The front of the robot's cast base needs a cover against knocks and weld spatter. Measure from the floor (z), the turning axis (x, forward) and the centre line (y).

The casting's nose is 300 mm wide and reaches x = 275. Two ribs stand out from it to x = 306, each with an M8 thread at y = ±50, z = 108. Their faces lean back by 1.1°. The foot plate below reaches x = 305 and its top is at z = 35. Floor bolts on both sides leave y = ±210 free, and a ring turns above z = 268. The cover carries no load but may be kicked. It comes off with two screws. We build 1,500 robots a year.

One folded sheet can wrap the nose from the front and both sides, and close the gap at the top. I use 3.04 mm DC01, stiff enough for a kick between two screws, cut by laser and bent with an inner radius of one thickness. No die of its own is needed.

The front is a flat face, so it lies on both ribs and takes their 1.1° lean when screwed down. It runs down to z = 8, just ahead of the foot plate. The side wings are 340 mm apart outside, which clears the 300 mm nose, and they end at z = 39, clear of the foot.

The top flange slopes up toward the casting. It is narrower than the front and stops short of the wings, so the three bends don't collide and the corners need no weld. Two 9 mm holes take the M8 screws. A 28 mm slot runs up from the lower edge to z = 68.

The part in FreeCAD (millimetres):

```python
"""Front cover."""

import FreeCAD as App
import Part
from FreeCAD import Vector

CLEARANCE = {3: 3.4, 4: 4.5, 5: 5.5, 6: 6.6, 8: 9, 10: 11, 12: 13.5, 16: 17.5}
MEDIUM = 3.04


def strip(points, gauge, normal, width):
    """Sheet bent to the right along a line of points, at an inner radius of one gauge: the metal lies to the left of the line, and `width` along the normal."""
    ways = [(b - a).normalize() for a, b in zip(points, points[1:])]
    far = []
    for point, before, after in zip(points, [ways[0], *ways], [*ways, ways[-1]]):
        across = normal.cross(before + after) * (gauge / (1 + before.dot(after)))
        far.append(point + across)
    outline = Part.makePolygon([*points, *far[::-1], points[0]])
    solid = Part.Face(outline).extrude(normal * width)
    for corners, radius in ((points[1:-1], gauge), (far[1:-1], 2 * gauge)):
        middles = [corner + normal * (width / 2) for corner in corners]
        bends = [e for e in solid.Edges if any(e.CenterOfMass.distanceToPoint(m) < 0.01 for m in middles)]
        solid = solid.makeFillet(radius, bends)
    return solid


FOOT_TOP = 35
RIB_Y = 50
COVER_X = 306
FRONT_COVER_HALF, FRONT_COVER_Z, FRONT_COVER_RISE = 170, (8, 172), 14

side, top, relief = FRONT_COVER_HALF - MEDIUM, FRONT_COVER_Z[1] - MEDIUM, 2 * MEDIUM + 0.5

z = FOOT_TOP + 4
sides = strip(
    [Vector(228, side, z), Vector(COVER_X, side, z), Vector(COVER_X, -side, z), Vector(228, -side, z)],
    MEDIUM, Vector(0, 0, 1), FRONT_COVER_Z[1] - z - relief)

y = FRONT_COVER_HALF - relief
front = strip(
    [Vector(277, y, top + FRONT_COVER_RISE), Vector(COVER_X, y, top), Vector(COVER_X, y, FRONT_COVER_Z[0])],
    MEDIUM, Vector(0, -1, 0), 2 * y)

cover = sides.fuse(front).removeSplitter()

window = Part.makeBox(10, 28, 88, Vector(COVER_X - 1, -14, -20))
window = window.makeFillet(6, [e for e in window.Edges if abs(e.Length - 10) < 0.01])

# screw holes
holes = [
    Part.makeCylinder(CLEARANCE[8] / 2, MEDIUM + 2, Vector(COVER_X - 1, y, 108), Vector(1, 0, 0))
    for y in (-RIB_Y, RIB_Y)
]

result = cover.cut([window, *holes]).removeSplitter()
Part.show(result)
```
